Each fixed claw of a toy crab lies flat on the body and is held there by two of these fasteners. Measured from the claw's outer face inward:

- The claw is 5.2 mm thick. Its hole is 3.2 mm, widened to 4.2 mm for the first 1.0 mm.
- The body's blind hole follows directly: 3.2 mm, ending at 10.9 mm. Its mouth is flared down to 8.1 mm.
- It must grip claw and body separately, each with at least 10 N against pulling out.
- A child pushes it home with a thumb, under 50 N, and can pull it out again by its outer end.
- Both holes are in ABS and vary a little from mould to mould.
- 800,000 a year, used indoors and on warm windowsills.

The holes vary, so a plain tight pin would be loose in one kit and immovable in the next. This one has a slack shank with small ribs that crush.

The shank is a hexagon, 2.9 mm across flats with corners rounded to 3.18 mm, and 10.6 mm long, so it stops 0.3 mm short of the blind end. Two groups of four ribs reach 3.4 mm. One lies 1.6 to 2.8 mm down, past the claw's wide mouth. The other lies 8.5 to 9.7 mm down, past the body's flare. At about 3.5 N a rib, each group of fresh ribs holds 14 N and the whole push is 28 N, plus a narrow 3.22 mm band in each group that centres the pin.

As drawn, the grip in the body can fail, and I know of no change to the stud alone that surely cures it. The lower ribs pass through the claw's hole first, which crushes them to about 3.2 mm. In a body whose hole is a few hundredths of a millimetre wider than the claw's, they hold next to nothing of the 10 N. Taller ribs would be crushed to the same size. A slit end could close in the claw and open again in the body, but it is too weak. Two acetal prongs 2 mm long, beside a 0.5 mm slit, press with about 22 N each when bent by 0.065 mm, which already strains them by 4%. At a friction of 0.25 they hold 2 x 22 x 0.25 = 11 N when new, and warmth may take only 1 N of that.

The cure needs a narrower hole than the brief gives, so the lead engineer has to choose:

- The body's hole is narrowed to 3.0 mm below its flare, and the shank below the claw is made 0.2 mm thinner throughout: 2.7 mm across flats, 2.98 mm over its corners, 3.02 mm at its band and 3.2 mm over its ribs. These ribs pass the claw's hole almost untouched and have their full 0.2 mm to crush in the body, for the same 14 N. Both pieces must change together, since the thinner shank would hold nothing in a 3.2 mm hole.
- The body's hole stays at 3.2 mm, and in some kits the studs miss the 10 N in the body.

I advise the first. Until it is settled, the shank stays drawn for a 3.2 mm hole in both pieces, and no mould should be cut for the stud or the body.

Squeezed plastic also relaxes, and faster on a warm windowsill. Only 4 N of the 14 N may be lost, so the hold in both pieces has to be tested after some weeks of warmth.

A 4.8 mm collar covers the claw's 4.2 mm mouth and stops the push. Above it a 4.0 mm head gives fingers a hold; its top is slit. Whether a child can pull the stud out by so short a head has to be tested.

Acetal is tough and slides into ABS without seizing. It is moulded lying down, with the slit along the pull.

The part in OpenSCAD (millimetres):

```openscad
// Stud. z = 0 is the claw's outer face; the shank points down into the claw and body, so depths are negative.

$fn = 96;
eps = 0.01;

HOLE = 3.2;
TIGHT = 0.02;  // a press fit's smooth wall,
BAND = 0.45;   // and how little of it is left where a thumb must push it home
SLIP = 0.02;   // the rest of such a fit is clear by this
CRUSH = 0.2;   // its ribs are this tight on the diameter, and slide under about 3.5 N each
RIB_R = 0.25;
LAND = 1.2;
SHANK = 10.6;
SHANK_LANDS = [-9.7, -2.8];
SHANK_D = HOLE - SLIP;
SHANK_FLATS = 2.9;
COLLAR_D = 4.8;
SLIT = 0.9;
TIP_SLIT_DEPTH = 1.9;
STUD_HEAD_D = 4.0;
HEAD_FILLET = 0.7;

// Ribs on a pin, for a mate of this diameter that meets them at start.
module crush_ribs(diameter, start, end, count) {
    bite = CRUSH / 2;
    lead = 0.4;
    for (i = [0 : count - 1])
        rotate([0, 0, i * 360 / count])
            translate([diameter / 2 + bite - RIB_R, 0, 0])
                rotate_extrude()
                    polygon([
                        [0, start],
                        [RIB_R - 1.5 * bite, start],
                        [RIB_R, start + lead],
                        [RIB_R, end],
                        [0, end]
                    ]);
}

// Crush ribs, which grip, and a narrow band at their end, which centres.
module thumb_fit(diameter, start, end, count, tight = TIGHT) {
    translate([0, 0, end - BAND])
        cylinder(d = diameter + tight, h = BAND);
    crush_ribs(diameter, start, end, count);
}

module hexagon(flats) {
    circle(r = flats / 2 / cos(30), $fn = 6);
}

// A hexagon with rounded corners and a pointed end, for a pin hole.
module hex_peg(length) {
    intersection() {
        rotate_extrude()
            polygon([
                [0, -eps],
                [SHANK_D / 2, -eps],
                [SHANK_D / 2, length - 0.6],
                [SHANK_D / 2 - 0.4, length],
                [0, length]
            ]);
        translate([0, 0, -1])
            linear_extrude(length + 2)
                hexagon(SHANK_FLATS);
    }
}

// A shank for two pieces, with four ribs in each.
module shank(tight) {
    rotate([180, 0, 0])
        hex_peg(SHANK);
    for (start = SHANK_LANDS)
        thumb_fit(HOLE, start, start + LAND, count = 4, tight = tight);
}

module slit(tip, depth, width = SLIT) {
    rotate([90, 0, 0])
        linear_extrude(2 * COLLAR_D, center = true)
            hull()
                for (side = [-1, 1])
                    translate([0, tip + side * (depth - width / 2)])
                        circle(d = width);
}

module head(tip) {
    rotate_extrude()
        polygon(concat(
            [
                [0, 0],
                [COLLAR_D / 2, 0],
                [COLLAR_D / 2, 0.9],
                [STUD_HEAD_D / 2 - 0.3, 1.1],
                [STUD_HEAD_D / 2, 1.8]
            ],
            [for (i = [0 : 24])
                [STUD_HEAD_D / 2 - HEAD_FILLET + HEAD_FILLET * cos(i * 90 / 24),
                 tip - HEAD_FILLET + HEAD_FILLET * sin(i * 90 / 24)]],
            [[0, tip]]
        ));
}

tip = 3.0;

union() {
    difference() {
        head(tip);
        slit(tip, TIP_SLIT_DEPTH);
    }
    shank(TIGHT);
}
```
